Design the lift-out filter basket of a pool robot: 3 litres, 1 kg of wet debris, 100 micron, 40,000 a year. Millimetres, y rearward, z up from the floor.

- Inlet: water (13 m³/h) rises through a spigot 128.8 × 30.8 outside near its top and 129.1 × 31.1 at z 39, centred at y −36, top at z 48.
- Rests: z 32.
- Side guides: 167 apart at z 32, 185 at z 215.
- Front: guides at y −66.7 near the floor; the hull wall leans from y −74 at z 76 to −100 at z 118.
- Behind: a flange at y 20, z 90 to 98.
- Cover: lies on a plane through z 213.5 at y 0, rising 9° rearward. Its arms snap under a rim 189 wide and 2.5 thick; the opening above is 197 wide.
- Rubber flap over the inlet: three 3.9 plugs, 50 apart, for a 3 thick seat.

The owner drops it in by hand. Chlorinated water.

The basket fills its room: walls lean outward toward the rim, and the front steps forward above the hull's sloping wall. It holds about 2.8 litres, short of the 3 asked, because the inlet's riser stands inside it. To hold 3, its rim must rise by 12 mm, which adds 0.25 litre at some 208 cm²; the cover's plane and the hull's lid and latch above it must rise as much.

The riser slips over the spigot with just over 0.2 mm a side and no gasket, so a little water leaks past there unfiltered. Its mouth is a funnel 5 mm wider a side and 7 mm high, so that the owner needn't aim. The top, at z 80, has an opening of 122 by 21.5 mm and three holes for the flap's plugs.

PP is tough and stands chlorine. Walls are 2.4 mm. Four slides form the windows and clamp the woven meshes on the core, so these are moulded in flush with the inside, without frames or glue, and rinse clean. Bars 5 mm wide divide the windows.

They give some 520 cm², so 13 m³/h passes at 0.07 m/s.

The part in build123d (millimetres):

```python
"""Basket."""

import math
from build123d import *

WALL = 3
RIB_DRAFT = 0.6
BOW = None  # a corner whose blend takes the whole of both sides
INLET_Y = -36
INLET = (170, 26)
THROAT = 124
SLOPE = 9
SEAM_Z = 211.5
SEAM = Plane((0, 0, SEAM_Z), (1, 0, 0), (0, -math.sin(math.radians(SLOPE)), math.cos(math.radians(SLOPE))))
BASKET_Z, BASKET_RIM, BASKET_WALL = (32, 222), 2, 2.4  # its rim lies parallel to SEAM, the sloping joint of the hull's two shells, and so far over it
BASKET_HALF, BASKET_REAR = (83, 92.5), (17, 22)
BASKET_FRONT = [(32, -66), (76, -70), (128, -97), (222, -100)]
DUCT_TOP, FUNNEL = 80, (5, 7)  # how much wider its mouth is, and how high
FLAP_PLUGS = (-50, 0, 50)
MESH = 0.3


def tan(angle):
    return math.tan(math.radians(angle))


def contour(corners, at, grow=0.0, soft=False):
    """A closed outline through corners (u, v, how far its rounding reaches along each side), each side moved out by grow.
    at(u, v) puts it in space. Roundings are arcs; soft ones are parabolas."""
    points, reach = [Vector(*c[:2]) for c in corners], [c[2] if len(c) > 2 else 0 for c in corners]
    count = len(points)
    way = math.copysign(1, sum(points[i - 1].cross(points[i]).Z for i in range(count)))
    normals = [(points[i] - points[i - 1]).normalized().cross(Vector(0, 0, way)) for i in range(count)]
    turns = list(zip(normals, normals[1:] + normals[:1]))
    points = [p + (a + b) * (grow / (1 + a.dot(b))) for p, (a, b) in zip(points, turns)]
    if not soft:
        reach = [r and max(r + grow * way * a.cross(b).Z / (1 + a.dot(b)), r / 5) for r, (a, b) in zip(reach, turns)]

    def leave(i, j):
        side = points[j % count] - points[i]
        return points[i] + side.normalized() * (side.length - reach[j % count] if reach[i] is BOW else reach[i])

    edges = []
    for i in range(count):
        before, corner, after, following = (at(p.X, p.Y) for p in (leave(i, i - 1), points[i], leave(i, i + 1), leave((i + 1) % count, i)))
        if reach[i] != 0:
            edges.append(Edge.make_bezier(before, corner, after) if soft or reach[i] is BOW else Edge.make_tangent_arc(before, corner - before, after))
        if (following - after).length > 1e-6:
            edges.append(Edge.make_line(after, following))
    return Wire(edges)


def ruled(*wires):
    """A solid with straight sides from each outline to the next: planes and cones wherever the edges allow."""
    faces = [Face(wires[0]), Face(wires[-1])]
    for lower, upper in zip(wires, wires[1:]):
        for a, b in zip(lower.edges(), upper.edges()):
            p, q, r, s = a @ 0, a @ 1, b @ 1, b @ 0
            if a.geom_type == b.geom_type == GeomType.LINE and abs((q - p).cross(s - p).normalized().dot(r - p)) < 1e-7:
                faces.append(Face(Wire.make_polygon([p, q, r, s])))
            elif a.geom_type == b.geom_type == GeomType.CIRCLE and (b.arc_center - a.arc_center).cross(a.normal()).length + (a % 0 - b % 0).length + (a % 1 - b % 1).length < 1e-6:
                faces.append(Face.revolve(Edge.make_line(p, s), math.degrees(a.length / a.radius), Axis(a.arc_center, (p - a.arc_center).cross(a % 0))))
            else:
                faces.append(Face.make_surface_from_curves(a, b))
    return Solid(Shell(faces)).fix()


def across(corners, x0, x1, grow=0.0, draft=0.0):
    """A side outline (y, z) drawn from x0 to x1, narrowing by its draft."""
    start = contour(corners, lambda y, z: Vector(x0, y, z), grow)
    if not draft:
        return Solid.extrude(Face(start), (x1 - x0, 0, 0))
    return ruled(start, contour(corners, lambda y, z: Vector(x1, y, z), grow - abs(x1 - x0) * tan(draft)))


def along(corners, y0, y1, grow=0.0, draft=0.0):
    """A front outline (x, z) drawn from y0 to y1."""
    start = contour(corners, lambda x, z: Vector(x, y0, z), grow)
    if not draft:
        return Solid.extrude(Face(start), (0, y1 - y0, 0))
    return ruled(start, contour(corners, lambda x, z: Vector(x, y1, z), grow - abs(y1 - y0) * tan(draft)))


def stacked(rows):
    """A solid through plan outlines: rows of (z, corners, grow)."""
    return ruled(*[contour(corners, lambda x, y: Vector(x, y, z), grow) for z, corners, grow in rows])


def upright(corners, z0, z1, grow=0.0, draft=0.0):
    """A plan outline (x, y) drawn from z0 to z1."""
    if not draft:
        return Solid.extrude(Face(contour(corners, lambda x, y: Vector(x, y, z0), grow)), (0, 0, z1 - z0))
    return stacked([(z0, corners, grow), (z1, corners, grow - abs(z1 - z0) * tan(draft))])


def oblong(u0, u1, v0, v1, reach=0):
    return [(u0, v0, reach), (u1, v0, reach), (u1, v1, reach), (u0, v1, reach)]


def peg(start, way, length, d, draft=0.0):
    """A round boss or hole from start, d across there and narrowing by its draft."""
    plane = Plane(start, z_dir=way)
    return Solid.make_cone(d / 2, d / 2 - length * tan(draft), length, plane) if draft else Solid.make_cylinder(d / 2, length, plane)


def pair(*shapes):
    """Features of the left side, with those of the right."""
    return [*shapes, *[s.mirror(Plane.YZ) for s in shapes]]


DOWN = (0, 0, -1)
OUT = (1, 0, 0)
IN = (-1, 0, 0)


def over_seam(height):
    return SEAM * upright(oblong(-300, 300, -320, 320), height, 250)


def basket_sides(z):
    """Half width and rear wall at that height."""
    share = (z - BASKET_Z[0]) / (BASKET_Z[1] - BASKET_Z[0])
    return tuple(a + (b - a) * share for a, b in (BASKET_HALF, BASKET_REAR))


def basket_body(inset):
    rows = [(z, oblong(-basket_sides(z)[0], basket_sides(z)[0], y, basket_sides(z)[1], 5), -inset) for z, y in BASKET_FRONT]
    return stacked(rows) - upright(oblong(-99, 99, -110, 30), 20, BASKET_Z[0] + inset) if inset else stacked(rows)


def duct(inset):
    """The riser that slips over the hull's inlet spigot with 0.2 of play a side; its mouth is a funnel."""
    plan = oblong(-THROAT / 2, THROAT / 2, INLET_Y - INLET[1] / 2, INLET_Y + INLET[1] / 2, 5)
    (wider, high), bore = FUNNEL, 2.75 + BASKET_WALL - inset
    low, neck, top = BASKET_Z[0] + (-0.5 if inset else 0.5), BASKET_Z[0] + high, DUCT_TOP - inset * WALL / BASKET_WALL
    return stacked([(low, plan, bore + wider * (neck - low) / high), (neck, plan, bore), (top, plan, bore - (top - neck) * tan(RIB_DRAFT))])


RIM = SEAM.offset(BASKET_RIM)
RIM_PLAN = oblong(-94.6, 94.6, -102.5, 23.5, 5)
FRONT_PANE, REAR_PANE = (75, 134, 190), (75.5, 42, 206)  # half width, bottom and top of the windows
SIDE_PANE = [(-58, 42), (9, 42), (13, 205), (-90, 189), (-89, 130), (-62, 78)]
FLAP_Y = INLET_Y + 12


def wall_planes():
    """Where the meshes lie in the basket's front, rear, left and right wall, flush with its inside; in each, y runs upward."""
    (z0, y0), (z1, y1) = BASKET_FRONT[2:]
    rise, flare, foot = BASKET_Z[1] - BASKET_Z[0], BASKET_HALF[1] - BASKET_HALF[0], BASKET_HALF[0] - BASKET_WALL
    front = Plane((0, y0 + BASKET_WALL, z0), IN, (0, z1 - z0, y0 - y1))
    rear = Plane((0, BASKET_REAR[0] - BASKET_WALL, BASKET_Z[0]), OUT, (0, -rise, BASKET_REAR[1] - BASKET_REAR[0]))
    left = Plane((foot, 0, BASKET_Z[0]), (0, -1, 0), (-rise, 0, flare))
    right = Plane((-foot, 0, BASKET_Z[0]), (0, -1, 0), (-rise, 0, -flare))
    return front.offset(-MESH), rear.offset(-MESH), left.offset(-MESH), right


def meshes():
    """The four meshes, where the basket is moulded over them."""
    return [wall * mesh for wall, mesh in zip(wall_planes(), (make_front_mesh(), make_rear_mesh(), make_side_mesh(), make_side_mesh()))]


def mesh_panel(corners):
    with BuildPart() as panel:
        add(upright(corners, 0, MESH))
    return panel.part


def make_front_mesh():
    half, low, high = FRONT_PANE
    return mesh_panel(oblong(-half - 4, half + 4, low - 4 - BASKET_FRONT[2][0], high + 3 - BASKET_FRONT[2][0], 2))


def make_rear_mesh():
    half, low, high = REAR_PANE
    return mesh_panel(oblong(-half - 2, half + 2, low - 4 - BASKET_Z[0], high + 3 - BASKET_Z[0], 2))


def make_side_mesh():
    with BuildPart() as panel:
        add(upright([(-y, z - BASKET_Z[0], 2) for y, z in SIDE_PANE], 0, MESH, 2.5))
    return panel.part


with BuildPart() as side_windows:
    add(across(SIDE_PANE, 78, 100))
    add([across(oblong(-100, 30, z - 2.5, z + 2.5), 70, 110) for z in (96, 150)] + [across(oblong(-32, -27, 30, 220), 70, 110)], mode=Mode.SUBTRACT)
panes = []
for (half, low, high), rows, y0, y1 in ((FRONT_PANE, 1, -110, -92), (REAR_PANE, 3, 10, 30)):
    wide, tall = (2 * half + 5) / 4, (high - low + 5) / rows
    panes += [along(oblong(-half + i * wide, -half + (i + 1) * wide - 5, low + j * tall, low + (j + 1) * tall - 5), y0, y1) for i in range(4) for j in range(rows)]
with BuildPart() as basket:
    add(basket_body(0))
    add(over_seam(BASKET_RIM), mode=Mode.SUBTRACT)
    add(RIM * upright(RIM_PLAN, 0, -2.5))
    add(basket_body(BASKET_WALL), mode=Mode.SUBTRACT)
    add(duct(0))
    add(duct(BASKET_WALL), mode=Mode.SUBTRACT)
    add([upright(oblong(-THROAT / 2 + 1, THROAT / 2 - 1, INLET_Y - 14.5, FLAP_Y - 5, 3), DUCT_TOP - 5, DUCT_TOP + 1), *[peg((x, FLAP_Y, DUCT_TOP + 1), DOWN, 5, 4) for x in FLAP_PLUGS]], mode=Mode.SUBTRACT)
    add(panes + pair(*side_windows.part.solids()), mode=Mode.SUBTRACT)
    add(meshes(), mode=Mode.SUBTRACT)

result = basket.part
```
